- Upper part of a walking toy's right foot. Moving forward it rolls freely; dragged backward it must brake itself. It bears 0.25 N.
- Datum: floor, foot's centreline, crank axis. X outward, Y to the heel, Z up; mm.
- Rollers: soft, 5.5 across, 2.8 wide, at X 3, Y -8.5 and 10.5, on 1.0 x 5 axles at Z 2.75.
- Sole: closes it from below at Z 3.3, outline 15.6 wide, Y -15.9 to 16.6.
- Ankle: stands on it at Z 8.3, from Y -8 back to 14, up to 13.8. Two 1.7 screws pass up at X -2.2, Y ±5.9.
- Gearbox floor: Z 14.8 to 16.4, with a slot 1.75 wide at X -1.6. Below it the ankle has an upright opening at Y 0, 8.1 x 1.65 at its top and drafted to 8.24 x 1.79 at Z 8.3. The foot slides along the slot, 2.2 each way, and must not move sideways.
- A tread's shoe, 3 x 5, moves up and down at X 3.1, Y 0.
- A keel passes inboard, at X -8.3 near the floor and -5.8 at Z 12.
- 200,000 a year.

Braking only one way can come from the rollers themselves. Their axles lie in forks with 0.9 mm of extra length toward the toe. Pulled backward, the rollers lag 0.5 mm and run under ribs sloped at 35 degrees. A roller caught between floor and slope holds from a friction of tan(17.5°) = 0.32. Moving forward, they drop back and turn freely.

The foot is a hollow ABS shell with a 1.0 mm deck for the ankle. The forks and sloped ribs hang from inside, open downward, so the core forms them without slides and the rollers drop in during assembly.

A key 8 x 1.55 mm stands on the deck, passes up through the ankle's opening and ends level with the top of the gearbox's floor. In the 1.75 slot it lets the foot slide but not move sideways. A toe dome, 13.5 high, hides most of the front of the ankle.

The model, in build123d:

```python
"""Right foot. It is built with X outward, as in the brief, and mirrored at the end: the finished solid has its outer side on -X."""

import math
from build123d import *

DRAFT = 0.6
SLOPE = math.tan(math.radians(DRAFT))
WALL = 1.2  # the foot's side wall, where it meets the sole
THIN = 1.0  # inner walls and small pieces
PLAY = 0.1  # round what only lies in its seat
RUNNING = 0.2  # on a diameter
LEAD_IN = 0.2
CLEAR_D = 1.9
CRANK_HEIGHT = 21
HIP_FLOOR = -6.2
SHAFT_D = 1
KEY_X, KEY_T, KEY_L, FLOOR_T = 7.4, 1.55, 8, 1.6  # the foot's key runs in the gearbox's floor and keeps the foot from moving sideways
FOOT_SCREW_X, FOOT_SCREW_Y = 6.8, 5.9
TREAD_IN = 10.6
PAD_T = 0.5
PAD_W = 3
PAD_L = 5
FOOT_X, FOOT_W, TOE_Y, HEEL_Y, HEEL_R = 9, 15.6, -8.1, 16.6, 5
SOLE_EDGE_R, SOLE_TOP, SOLE_STEP = 1.8, 3.3, 0.1
INSTEP_TOP, INSTEP_R, UPPER_INSET = 6.4, 2.6, 1.4
DECK, DECK_INSET, DOME_TOP, DOME_R, DOME_LEAN = 8.3, 1.8, 13.5, 4.3, 0.8
ROLLER_D = 5.5
ROLLER_W = 2.8
ROLLER_X = 3
ROLLER_Y = (-8.5, 10.5)
FORK_END = 2.2
CHEEK_L = 3
WEDGE_ANGLE, WEDGE_TRAVEL, WEDGE_L, JAM_TRAVEL = 35, 0.5, 5.5, 0.9  # right foot: it holds from a friction of 0.32 up
ON_BASE = (Align.CENTER, Align.CENTER, Align.MIN)
UP = (0, 0, 1)
DOWN = (0, 0, -1)


def polar(length, angle, start=(0, 0)):
    return start[0] + length * math.cos(math.radians(angle)), start[1] + length * math.sin(math.radians(angle))


def pegs(roots, way, d, length, draft=DRAFT, mode=Mode.ADD):
    """Round posts or holes, d across at their far end and wider by the draft at their roots."""
    with Locations(*[Plane(root, z_dir=way) for root in roots]):
        if draft:
            Cone(d / 2 + length * math.tan(math.radians(draft)), d / 2, length, align=ON_BASE, mode=mode)
        else:
            Cylinder(d / 2, length, align=ON_BASE, mode=mode)


def blocks(roots, way, w, h, length, mode=Mode.ADD, draft=DRAFT):
    """Square ribs or pockets, w along X and h across at their far end, and wider by the draft at their roots."""
    more = 2 * length * math.tan(math.radians(draft))
    for root in roots:
        with BuildSketch(Plane(root, x_dir=(1, 0, 0), z_dir=way)) as face:
            Rectangle(w + more, h + more)
        extrude(face.sketch, amount=length, taper=draft, mode=mode)


def nearest(corners, x, y):
    return corners.sort_by_distance((x, y, 0))[0]


def foot_plan(inset=0):
    r = FOOT_W / 2 - inset
    with BuildSketch() as plan:
        with BuildLine():
            ThreePointArc((-r, TOE_Y), (0, TOE_Y - r), (r, TOE_Y))
            Polyline((r, TOE_Y), (r, HEEL_Y - inset), (-r, HEEL_Y - inset), (-r, TOE_Y))
        make_face()
        fillet(plan.vertices().group_by(Axis.Y)[-1], HEEL_R - inset)
    return plan.sketch


def toe_dome(inset=0):
    """Half a dome in front of the ankle."""
    r, top = FOOT_W / 2 - DECK_INSET - inset, DOME_TOP - inset
    with BuildPart() as toe:
        with BuildSketch(Plane.XZ.offset(-TOE_Y)) as section:
            Polygon((0, DECK - 2 * inset), (r + inset / 4, DECK - 2 * inset), (r - DOME_LEAN, top), (0, top), align=None)
            fillet(nearest(section.vertices(), r, top), DOME_R - inset)
        revolve(axis=Axis((0, TOE_Y, 0), DOWN), revolution_arc=180)
        if inset:
            split(bisect_by=Plane((0, TOE_Y - inset, DECK), z_dir=(0, -1, -SLOPE)))
    return toe.part


def foot_room(less=0):
    """The hollow under the deck."""
    with BuildPart() as room:
        with BuildSketch(Plane.XY.offset(SOLE_TOP)):
            add(foot_plan(SOLE_STEP + WALL + less))
        extrude(amount=DECK - THIN - SOLE_TOP, taper=21)
    return room.part


def cheeks(root, way, height, travel):
    """Blocks on both sides of each roller, the outer ones run into the wall."""
    gap = ROLLER_W / 2 + RUNNING
    with BuildPart() as ribs:
        for x, w in ((ROLLER_X - gap - THIN / 2, THIN), (ROLLER_X + gap + FOOT_W / 8, FOOT_W / 4)):
            blocks([(x, y - travel / 2, root) for y in ROLLER_Y], way, w, CHEEK_L + travel, height)
    return ribs.part


def shoe_window(bottom, top):
    """The way for the tread's shoe through foot and sole."""
    with BuildPart() as window:
        with Locations((TREAD_IN + PAD_W / 2 - FOOT_X, 0, bottom)):
            Box(PAD_W + 2 * RUNNING, PAD_L + 4 * RUNNING, top - bottom, align=ON_BASE)
    return window.part


def wedges():
    """A rib over the front of each roller. When the foot runs backward the roller lags, meets its slope and jams."""
    with BuildPart() as ribs:
        for y in ROLLER_Y:
            touch = polar(ROLLER_D / 2, 90 + WEDGE_ANGLE, (y - WEDGE_TRAVEL, SOLE_TOP - SHAFT_D / 2))
            low, high = polar(-THIN, WEDGE_ANGLE, touch), polar(1.5 * THIN, WEDGE_ANGLE, touch)
            with BuildPart():
                blocks([(ROLLER_X, y - WEDGE_L / 2, DOME_TOP)], DOWN, THIN, WEDGE_L, DOME_TOP - low[1])
                with BuildSketch(Plane.YZ):
                    Polygon(low, (low[0], 0), (y + THIN, 0), (y + THIN, high[1]), high, align=None)
                extrude(amount=FOOT_W, both=True, mode=Mode.SUBTRACT)
    return ribs.part


def foot_shell(jams):
    """A foot with its outer side on +X."""
    rise, travel = DECK - SOLE_TOP - 1, JAM_TRAVEL * jams
    with BuildPart() as foot:
        with BuildSketch(Plane.XY.offset(SOLE_TOP)):  # instep
            add(foot_plan(SOLE_STEP))
        extrude(amount=INSTEP_TOP - SOLE_TOP, taper=5)
        fillet(foot.edges().group_by(Axis.Z)[-1], INSTEP_R)
        with BuildSketch(Plane.XY.offset(DECK - rise)):  # upper
            add(foot_plan(UPPER_INSET))
        extrude(amount=rise, taper=math.degrees(math.atan((DECK_INSET - UPPER_INSET) / rise)))
        add(toe_dome())
        add(foot_room(), mode=Mode.SUBTRACT)
        add(toe_dome(THIN), mode=Mode.SUBTRACT)
        with BuildPart():  # forks for the rollers' axles
            add(cheeks(DOME_TOP, DOWN, DOME_TOP - FORK_END, travel))
            if jams:
                add(wedges())
            add(foot_room(-THIN / 2) + toe_dome(THIN / 2) + sole_body(WALL + 2 * PLAY), mode=Mode.INTERSECT)
        with BuildSketch(Plane.XY.offset(SOLE_TOP)):
            with Locations(*[(ROLLER_X, y - travel / 2) for y in ROLLER_Y]):
                Rectangle(FOOT_W, SHAFT_D + RUNNING + travel)
        extrude(amount=FORK_END - SOLE_TOP, mode=Mode.SUBTRACT)
        blocks([(KEY_X - FOOT_X, 0, DECK)], UP, KEY_T, KEY_L, CRANK_HEIGHT + HIP_FLOOR + FLOOR_T - DECK)  # key
        chamfer(foot.edges().group_by(Axis.Z)[-1], LEAD_IN)
        add(shoe_window(DECK - 2 * THIN, DECK), mode=Mode.SUBTRACT)
        pegs([(FOOT_SCREW_X - FOOT_X, side * FOOT_SCREW_Y, DECK) for side in (-1, 1)], DOWN, CLEAR_D, THIN, 0, Mode.SUBTRACT)
    return foot.part


def sole_body(inset=0):
    with BuildPart() as body:
        with BuildSketch(Plane.XY.offset(SOLE_TOP)):
            add(foot_plan(inset))
        extrude(amount=PAD_T + inset - SOLE_TOP, taper=2)
        fillet(body.edges().group_by(Axis.Z)[0], SOLE_EDGE_R - inset)
    return body.part


with BuildPart() as foot:
    add(foot_shell(True))
    mirror(about=Plane.YZ, mode=Mode.REPLACE)

result = foot.part
```
